Two printed halves of an outdoor robot's hull, 155 x 95 mm with 4 mm corners, must keep out drips and splashes where they meet, and can be opened for repair. The seal lies in a groove 2.6 mm wide and 2.6 mm deep, whose centre line runs 2.5 mm inside the hull's edge, and a tongue 1.8 mm wide enters the groove by 1.2 mm all round; only four screws near the corners close the joint, so the seal has to yield easily. Ten hulls are built a year.

With the tongue home, 1.4 mm of the groove's depth is left for the seal. Four corner screws can't squeeze solid rubber evenly round such a frame, so I use closed-cell EPDM sponge, which yields softly and doesn't soak up water.

It is 2 mm thick and is squeezed by 0.6 mm, or 30%. That leaves some squeeze where the printed halves are not quite flat. The strip is 2 mm wide, so it has 0.3 mm of room on each side in the groove and drops in without stretching.

It is cut by laser as one closed frame. A strip laid round from a roll would have a butt joint, and that is where water would come in.

The part in build123d (millimetres):

```python
"""Seam gasket."""

from build123d import *

HULL_LENGTH, HULL_WIDTH = 155, 95
EDGE_R = 4
SEAM_INSET = 2.5
SEAM_GASKET_W = 2
FOAM_T = 2


def seam_outline(inset):
    with BuildSketch() as outline:
        with Locations((HULL_LENGTH / 2, 0)):
            RectangleRounded(HULL_LENGTH - 2 * inset, HULL_WIDTH - 2 * inset, max(EDGE_R - inset, 1))
    return outline.sketch


def seam_band(outer, inner):
    """A strip all round the seam, between two insets."""
    with BuildSketch() as band:
        add(seam_outline(outer))
        add(seam_outline(inner), mode=Mode.SUBTRACT)
    return band.sketch


def seam_line(width):
    return seam_band(SEAM_INSET - width / 2, SEAM_INSET + width / 2)


with BuildPart() as gasket:
    extrude(seam_line(SEAM_GASKET_W), amount=FOAM_T)

result = gasket.part
```
